Cooling water at up to 3 bar enters and leaves a chamber's stainless jacket through two of these, so 80 are needed a year. The jacket is 334 mm across outside, with a wall of only 2 mm and a water space of 11 mm behind it, and has a 16.2 mm hole for each. A bought elbow with a G1/8 thread 6 mm long screws in from outside and seals on the outer face with a hexagon 13 mm across flats; the joint to the jacket must be watertight for good.

A 2 mm wall can't hold a G1/8 thread, so the thread needs a thicker piece welded on. I turn it from 304 bar, which welds to the jacket like for like and doesn't rust.

A spigot of 16 mm drops into the 16.2 mm hole and centres the boss for welding. It's 3 mm long: through the 2 mm wall and 1 mm into the water, which leaves 10 mm of the water space free. The body behind it is 20 mm across, so a shoulder rests on the jacket's outside and sets the depth, and a weld can run round it.

The body stands 11 mm proud. Its flat face is wide enough for the elbow's 13 mm hexagon. The thread runs through the whole 14 mm, so it can be tapped clear without a blind end, and 5 mm of wall remains round it in the body.

CAD program (build123d, mm):

```python
"""Water boss."""

from build123d import *

CUT = Mode.SUBTRACT
G18 = 9.73
JACKET_T = 2
BOSS_D = 20
BOSS_L = 14
BOSS_SPIGOT = 16


def raised(sketch, z0, z1, on=None, mode=Mode.ADD):
    """Extrudes a sketch from z0 to z1 of a place."""
    plane = Plane(on or Location()).offset(z0)
    extrude(plane * sketch, amount=z1 - z0, dir=plane.z_dir, mode=mode)


def boss(d, z0, z1, points=((0, 0),), on=None, mode=Mode.ADD):
    with BuildSketch() as s:
        with Locations(*points):
            Circle(d / 2)
    raised(s.sketch, z0, z1, on, mode)


def holes(d, z0, z1, points=((0, 0),), on=None):
    boss(d, z0, z1, points, on, CUT)


def outline(points):
    """A polygon; a third number rounds that corner."""
    with BuildSketch() as s:
        Polygon(*[p[:2] for p in points], align=None)
        for p in points:
            if len(p) > 2:
                fillet(s.vertices().sort_by_distance((*p[:2], 0))[0], p[2])
    return s.sketch


def turned(profile, on=None, mode=Mode.ADD):
    """Revolves a profile of (radius, z) about the z of a place."""
    on = on or Location()
    revolve(on * (Plane.XZ * outline(profile)), Axis(on), mode=mode)


def disc(d, z0, z1, edge=0.5, bore=0, on=None):
    """A turned round with both outer edges chamfered."""
    turned([(bore / 2, z0), (d / 2 - edge, z0), (d / 2, z0 + edge), (d / 2, z1 - edge), (d / 2 - edge, z1), (bore / 2, z1)], on)


with BuildPart() as p:
    disc(BOSS_D, JACKET_T + 1 - BOSS_L, 0)
    disc(BOSS_SPIGOT, -BOSS_L, -1)
    holes(G18, -BOSS_L, 0)  # G1/8 port

result = p.part
```
